Beside each optical port of a server card, light from three chip LEDs on the board has to reach three holes in the bracket, to serve as lamps. With x back from the board's front edge and z up from its face, the LEDs, under 1 mm high, are at x=8, 11 and 14, and the 2 mm holes at z=6, 8.8 and 11.6 in a plate from x=−1.9 to −1.04; the 1.57 mm board offers 1.8 mm holes at x=3.6 and 24.5, with 2.67 mm of room beneath. A loose black screen, 4 mm high from x=5.8 to 20 with a 2.0×2.4 mm cell round each LED, must be held down as well; it all works indoors at up to 55 °C, and the 200,000 a year come from a tool without slides.

One clear polycarbonate moulding does the work of three guides. The front LED feeds the lowest hole and the rear one the highest, so the arms nest without crossing, 1 mm apart. Each arm is 1.8 x 2.2 mm, starts 1 mm above the board and turns the light at a 45° facet. Polycarbonate reflects everything beyond about 39°, so the facet needs no coating.

Two 1.7 mm pegs go through the board and are heat-staked to heads 2.8 mm across and 0.6 mm thick. Being 20.9 mm apart, they let the tips stray only 0.05 + 0.1 × 5.5 / 20.9 = 0.08 mm. The tips are 1.5 mm in 2 mm holes, with 0.25 mm to spare, and end flush with the plate.

A tie between the legs and a tail to the rear peg lie 4 mm above the board, on top of the screen, and clamp it. Everything is symmetric about one flat plane, where the two halves of the mould part.

The part in CadQuery (millimetres):

```python
"""Light pipe. As staked under the board; with longer pegs, as moulded."""

import cadquery as cq

BOARD_T = 1.57
BRACKET_T = 0.86
FACE_X = -1.9
BACK_X = FACE_X + BRACKET_T
LAMP_Z = (6, 8.8, 11.6)
LED_X, ARM, PIPE_W, PIPE_FOOT, TIE, TIP_D = (8, 11, 14), 1.8, 2.2, 1, 1, 1.5
HOLDER_H = 4
PEG_X = (3.6, 24.5)
PEG_D = 1.7
STAKE = (2.8, 0.6)
peg = BOARD_T

h = ARM / 2
pipe = cq.Workplane("XZ")
for x, z in zip(LED_X, LAMP_Z):  # each arm turns the light at a 45 degree facet
    pipe = (
        pipe.polyline([
            (x - h, PIPE_FOOT), (x + h, PIPE_FOOT), (x + h, z - h), (x - h, z + h), (BACK_X + 0.5, z + h),
            (BACK_X + 0.5, z - h), (x - h, z - h),
        ])
        .close()
        .extrude(PIPE_W / 2, both=True)
    )

# ties; the lower one runs on as a tail, and clamps the holder to the board
pipe = (
    pipe.moveTo(1, LAMP_Z[1])
    .rect(TIE, LAMP_Z[2] - LAMP_Z[0])
    .extrude(PIPE_W / 2, both=True)
    .moveTo(LED_X[0], HOLDER_H)
    .rect(LED_X[2] - LED_X[0], TIE, centered=False)
    .extrude(PIPE_W / 2, both=True)
    .moveTo(LED_X[2], HOLDER_H)
    .rect(PEG_X[1] + PIPE_W / 2 - LED_X[2], 1.5 * TIE, centered=False)
    .extrude(PIPE_W / 2, both=True)
    .faces(">X")
    .edges("|Z")
    .fillet(1)
)

tips = (  # tips, flush with the bracket
    cq.Workplane("YZ", origin=(FACE_X, 0, 0))
    .pushPoints([(0, z) for z in LAMP_Z])
    .circle(TIP_D / 2)
    .extrude(BRACKET_T + 0.5)
)
pipe = pipe.union(tips).faces("<X").edges().chamfer(0.3)

# pegs, far apart, set the tips to the bracket's holes
peg_ends = cq.Workplane("XY", origin=(0, 0, -peg)).pushPoints([(x, 0) for x in PEG_X])
pipe = pipe.union(peg_ends.circle(PEG_D / 2).extrude(peg + LAMP_Z[0] - h))
if peg == BOARD_T:
    stakes = (
        cq.Workplane("XY", origin=(0, 0, -peg - STAKE[1]))
        .pushPoints([(x, 0) for x in PEG_X])
        .circle(STAKE[0] / 2)
        .extrude(STAKE[1])
    )
    pipe = pipe.union(stakes)
else:
    pipe = pipe.faces("<Z").edges().chamfer(0.3)

result = pipe
```
